The owner of a robotic mower sets the cutting height by turning a vertical screw some 26 turns by hand, often with wet fingers or gloves. Design the knob for it; z 0 is its lower edge, in mm.
- The screw's end is a plain 8 mm journal that stands up to z 12. The knob is pressed on and never comes off.
- Directly below, at z -0.4, is a fixed boss 15.6 across with a drag ring in it. The knob must not rub on its rim.
- The knob stands in a round well about 82 across, where fingers need 15 all round. On one side a fixed socket 13.6 across stands in the well, 37 from the knob's axis and up to z 10.2. A hood closes above it, so nothing may stand higher than z 24.
- Normal turning is light, but someone will twist it against the end stop with 1 Nm.
- It is damp and gets grass dust. 20,000 a year.

Twenty-six turns call for a diameter that fingers can spin, and the well allows up to about 52 mm. I choose 44 mm, 22 mm high, which leaves about 19 mm for fingers. Beside the socket it is only about 8 mm up to z 10, short of the 15; there fingers have to hold the knob by its upper 12 mm, which is clear all round. Eight shallow scallops, 1.1 mm deep, give wet hands a hold.

Acetal suits the press fit: it is tough, and damp hardly changes its size. The bore is 7.92 mm on the 8 mm journal and opens slightly toward the foot, with a chamfer to lead the screw in. Above z 12 it narrows to 7 mm. The press sets the knob's height, so that the 0.4 mm gap to the boss stays open.

At 1 Nm a press fit on a round journal has to pass 250 N over about 190 mm² of straight bore, 1.3 MPa in shear. With 0.08 mm of interference the fresh hub presses on the journal with about 11 MPa; at a friction of 0.2 that holds 2.2 MPa, or 1.7 Nm. Creep takes half of it or more, and the 0.8 Nm left is too little: with a round bore the knob would slip on the screw.

So a flat 3 mm from the axis carries the twist. In the bore it starts at z 1 with a short lead-in and runs on to the upper end, so that the core still draws. I ask the screw's designer for the same flat on the journal, from z 0.5 up. That has to be settled before the knob is made: on the plain journal of the brief it doesn't go on, for its flat is 1 mm in the way. Over 10.2 mm of length, 1 Nm then loads the flat's edge with about 42 MPa, and acetal yields at some 65. Whether the fit still grips well enough to keep the knob from coming off after the acetal has crept is to be tested.

The knob is hollow, with a 2.5 mm top, and four thin ribs tie hub and rim. It draws straight out, gated in the middle of the top.

The model, in CadQuery:

```python
"""Height knob. Its lower edge, z 0 in the brief, lies at KNOB_Z here."""

import math
import cadquery as cq

THIN = 2.5
KNOB_Z = 203


def peg(d, z0, z1, at=(0, 0), draft=1.0):
    """A boss or a core pin: d across at z0, narrowing toward z1 by its draft."""
    high = abs(z1 - z0)
    return cq.Solid.makeCone(
        d / 2,
        d / 2 - high * math.tan(math.radians(draft)),
        high,
        cq.Vector(*at, z0),
        cq.Vector(0, 0, z1 - z0),
    )


def rib(a, b, z0, z1, root=2.2, draft=0.6):
    """A rib along x from a to b that stands on z0."""
    thin = abs(z1 - z0) * math.tan(math.radians(draft))
    return (
        cq.Workplane("XY", origin=((a + b) / 2, 0, z0))
        .rect(b - a, root)
        .workplane(offset=z1 - z0)
        .rect(b - a - 2 * thin, root - 2 * thin)
        .loft(ruled=True)
    )


def polar(r, degrees):
    return r * math.cos(math.radians(degrees)), r * math.sin(math.radians(degrees))


def around(count, start=0.0):
    return [start + k * 360 / count for k in range(count)]


top = KNOB_Z + 22
knob = cq.Workplane(obj=peg(44, KNOB_Z, top, draft=2))
for a in around(8):
    knob = knob.cut(cq.Workplane(obj=peg(9, KNOB_Z, top, polar(25.4, a), -2)))
knob = knob.cut(cq.Workplane(obj=peg(37.4, KNOB_Z, top - THIN, draft=3)))

knob = knob.union(cq.Workplane(obj=peg(13.6, top - 1, KNOB_Z)))
for a in around(4, 22.5):
    knob = knob.union(rib(5.5, 19, top - 1, KNOB_Z + 4, 1.8).rotate((0, 0, 0), (0, 0, 1), a))

knob = (
    knob.cut(cq.Workplane("XY", origin=(0, 0, KNOB_Z + 4.5)).circle(7.92 / 2).extrude(7.5))
    .cut(cq.Workplane(obj=peg(7.92, KNOB_Z + 4.5, KNOB_Z, draft=-0.55)))
    .cut(cq.Workplane(obj=peg(7, KNOB_Z + 12, top - THIN)))
    .cut(cq.Workplane(obj=cq.Solid.makeCone(4.4, 3.97, 0.5, cq.Vector(0, 0, KNOB_Z))))
)

# The bore's flat passes the twist to the journal's; above the journal it runs on with draft, so that the core draws
flat = (
    cq.Workplane("XZ")
    .polyline([(3.3, KNOB_Z + 1), (5, KNOB_Z + 1), (5, top - 1), (2.85, top - 1), (3, KNOB_Z + 12), (3, KNOB_Z + 1.3)])
    .close()
    .extrude(3, both=True)
)

result = knob.union(flat)
```
